- Carries a 96-well PCR plate in a centrifuge carrier, either way round; 60 g at most.
- Datum: centre of the carrier's flat floor.
- Carrier: footprint 127.76 x 85.48 mm ±0.25, corners R1.6 to 4.8. Gripper flange: 7.62 mm high.
- Wells: 12 x 8 at 9 mm pitch, corner axes at X ±49.5, Y ±31.5. They are 6.0 mm across, ending in an 11 mm long, 17 degree cone; 13 or 20 mm long overall.
- Deck: 117.86 x 77.72 mm, pressing down with 220 N. Short wells hang at most 2 mm off the floor; long ones may stand on it.
- Half skirt: 121 x 81 mm inside, 5 mm deep, any corner cut 4 mm at 45 degrees.
- Plate play from centre: 1.2 mm along X or Y; 0.5 mm for long wells when lifted. Wells must not stick.
- Ethanol; -10 °C; 121 °C autoclave, empty.
- 400 a year; tooling under 1,500 euros.

The tooling limit rules out a mould, so the frame is milled from acetal plate, which stands the cleaning and comes to 52 g.

Height follows from the short wells: 13 mm plus 1 mm clear of the floor gives 14 mm. The base is the footprint and flange. Above it, a 120 x 78 mm rim passes inside the half skirt, with all four corners cut 4 mm to suit either way round.

The 107 x 71 mm window leaves 1 mm beside the outer wells and about 1,340 mm² of rim under the centred deck, so 220 N gives 0.16 MPa.

Lifted long wells need closer guiding. Four 6.8 mm bores on the corner axes leave 0.4 mm a side, and being wider than the well they can't wedge its cone. Their lugs are 7 mm high, because the straight part of a lifted long well reaches down to 5 mm. Inside radii of 3 mm or more admit a 5 mm cutter.

CAD program (CadQuery, mm):

```python
"""Frame."""

import math
import cadquery as cq

BASE_L = 127.76
BASE_W = 85.48
BASE_H = 7.62
BASE_R = 3
HEIGHT = 14
RIM_L = 120
RIM_W = 78
RIM_CUT = 4
COLUMNS, ROWS, PITCH = 12, 8, 9
WELL_TO_WALL = 4
WINDOW_L = (COLUMNS - 1) * PITCH + 2 * WELL_TO_WALL
WINDOW_W = (ROWS - 1) * PITCH + 2 * WELL_TO_WALL
GUSSET = 11  # reaches round the seat
GUSSET_R = 3
LUG_H = 7
SEAT_D = 6.8  # a plain bore that passes the 6.0 shoulder of a 0.2 ml well, so that no cone wedges
SEAT_R = SEAT_D / 2
SEAT_BACK = (WELL_TO_WALL - SEAT_R) * math.sqrt(2)  # behind the well the bore runs out flush with the window's corner
MOUTH = 5.7  # trims each lug's point to a land
SEAT_X = WINDOW_L / 2 - WELL_TO_WALL
SEAT_Y = WINDOW_W / 2 - WELL_TO_WALL
SEATS = [((SEAT_X, SEAT_Y), 225), ((-SEAT_X, SEAT_Y), 315), ((-SEAT_X, -SEAT_Y), 45), ((SEAT_X, -SEAT_Y), 135)]
LEAD_IN = 0.5
EDGE_BREAK = 0.3
DEBURR = 0.2  # under the window and the seats

# Base
base = (
    cq.Workplane("XY")
    .rect(BASE_L, BASE_W)
    .extrude(BASE_H)
    .edges("|Z")
    .fillet(BASE_R)
    .faces("|Z")
    .edges()
    .chamfer(EDGE_BREAK)
)

# Rim with its corners cut
rim = (
    cq.Workplane("XY")
    .workplane(offset=BASE_H)
    .rect(RIM_L, RIM_W)
    .extrude(HEIGHT - BASE_H)
    .edges("|Z")
    .chamfer(RIM_CUT)
    .faces(">Z")
    .edges()
    .chamfer(EDGE_BREAK)
)
frame = base.union(rim)

# Window right through, between the gussets
window = (
    cq.Workplane("XY")
    .rect(WINDOW_L, WINDOW_W)
    .extrude(HEIGHT)
    .edges("|Z")
    .chamfer(GUSSET)
    .edges("|Z")
    .fillet(GUSSET_R)
)
window_edges = cq.selectors.BoxSelector(
    (-WINDOW_L / 2 - 1, -WINDOW_W / 2 - 1, -1),
    (WINDOW_L / 2 + 1, WINDOW_W / 2 + 1, HEIGHT + 1),
)
frame = frame.cut(window).faces("<Z").edges(window_edges).chamfer(DEBURR)

# Full window above the gussets
full_window = (
    cq.Workplane("XY")
    .workplane(offset=LUG_H)
    .rect(WINDOW_L, WINDOW_W)
    .extrude(HEIGHT - LUG_H)
    .edges("|Z")
    .fillet(SEAT_R)
)
frame = frame.cut(full_window).faces(">Z").edges(window_edges).chamfer(LEAD_IN)

# Seats and their mouths
seats = [cq.Location((x, y, 0), (0, 0, 1), angle) for (x, y), angle in SEATS]
slots = [seat * cq.Location((-SEAT_BACK / 2, 0, 0)) for seat in seats]
mouths = [seat * cq.Location((SEAT_D / 2, 0, 0)) for seat in seats]
frame = frame.cut(
    cq.Workplane("XY").pushPoints(slots).slot2D(SEAT_BACK + SEAT_D, SEAT_D).extrude(LUG_H)
).cut(
    cq.Workplane("XY").pushPoints(mouths).rect(SEAT_D, MOUTH).extrude(LUG_H)
)

# Lead-in on the lugs
frame = (
    frame.copyWorkplane(cq.Workplane("XY", origin=(0, 0, LUG_H)))
    .pushPoints([centre for centre, _ in SEATS])
    .cskHole(SEAT_D, SEAT_D + 2 * LEAD_IN, 90, depth=LUG_H)
)

# Broken edge under the seats
frame = frame.cut(
    cq.Workplane("XY")
    .pushPoints(slots)
    .slot2D(SEAT_BACK + SEAT_D + 2 * DEBURR, SEAT_D + 2 * DEBURR)
    .extrude(DEBURR, taper=45)
)

result = frame
```
